Inside a robot's base, a loop of cable harness slides about as the robot turns. Below it is a hole with a hard steel edge, and the tray must keep the loop off that edge.

- The hole is 250 × 200 mm with 90 mm corner radii, in a plate up to 12.7 mm thick.
- A flat steel lid closes the hole from below. The tray stands on the lid, is glued to it, and must come out downward with it.
- The harness is a round bundle of 23 mm, made up of leads in braided sleeves. Its loop lies in the tray and moves with ±165° of turning.
- Above the plate there is 55 mm of free height.
- The load is only the loop's own weight.
- 200 a year, with no metal mould.

A braided sleeve wears on any edge, so the tray is one smooth dish. I form it from ABS sheet. That needs only a simple form at 200 a year, where an injection-moulded tray would need a metal mould.

At the rim the dish measures 247 × 197 mm, which leaves 1.5 mm all round in the hole, so it drops out with the lid. It is 40 mm high, so its wall stands about 27 mm above the plate and covers the whole steel edge. Inside it is 38 mm deep, 15 mm more than the bundle's thickness.

The walls are 2 mm thick and lean by 4°, so the dish leaves its form. The floor meets them in a 14 mm radius outside and 12 mm inside, which keeps the sheet from thinning too far there and gives the loop no corner to catch in. The dish has about 1.6 times the area of its mouth, so 2 mm sheet would thin to about 1.3 mm on average. I start from 3 mm sheet, which comes out at about 1.9 mm. The underside is flat, to be glued to the lid.

Trimming leaves the sheet's rim square, and the harness could rub on it where it climbs out of the dish. So its inner edge is scraped to a radius of 1 mm, half the wall's thickness, before the tray is fitted.

CAD program (CadQuery, mm):

```python
"""Harness tray. A smooth dish on the steel lid, with its underside at z = 0: the harness loop slides in it, clear of the hole's edge"""

import cadquery as cq

HAND_HOLE = (250, 200, 90)
TRAY_HIGH = 40
TRAY_WALL = 2
TRAY_FILLET = 14
TRAY_DRAFT = 4
TRAY_GAP = 1.5
TRAY_RIM = 1  # radius of the rim's inner edge, scraped after trimming


def under(z, x=0, y=0):
    return cq.Plane((x, y, z), (1, 0, 0), (0, 0, -1))


def tray_form(wall):
    """The tray's outside, or what lies so far inside it."""
    long, wide, corner = HAND_HOLE
    less = TRAY_GAP + wall
    outline = cq.Sketch().rect(long - 2 * less, wide - 2 * less).vertices().fillet(corner - less).reset()
    return (
        cq.Workplane(under(TRAY_HIGH))
        .placeSketch(outline)
        .extrude(TRAY_HIGH - wall, taper=TRAY_DRAFT)
        .faces("<Z")
        .edges()
        .fillet(TRAY_FILLET - wall)
    )


tray = tray_form(0).cut(tray_form(TRAY_WALL))
rim = tray.faces(">Z").val().innerWires()[0]
tray = tray.newObject(rim.Edges()).fillet(TRAY_RIM)  # where the harness climbs out

result = tray
```
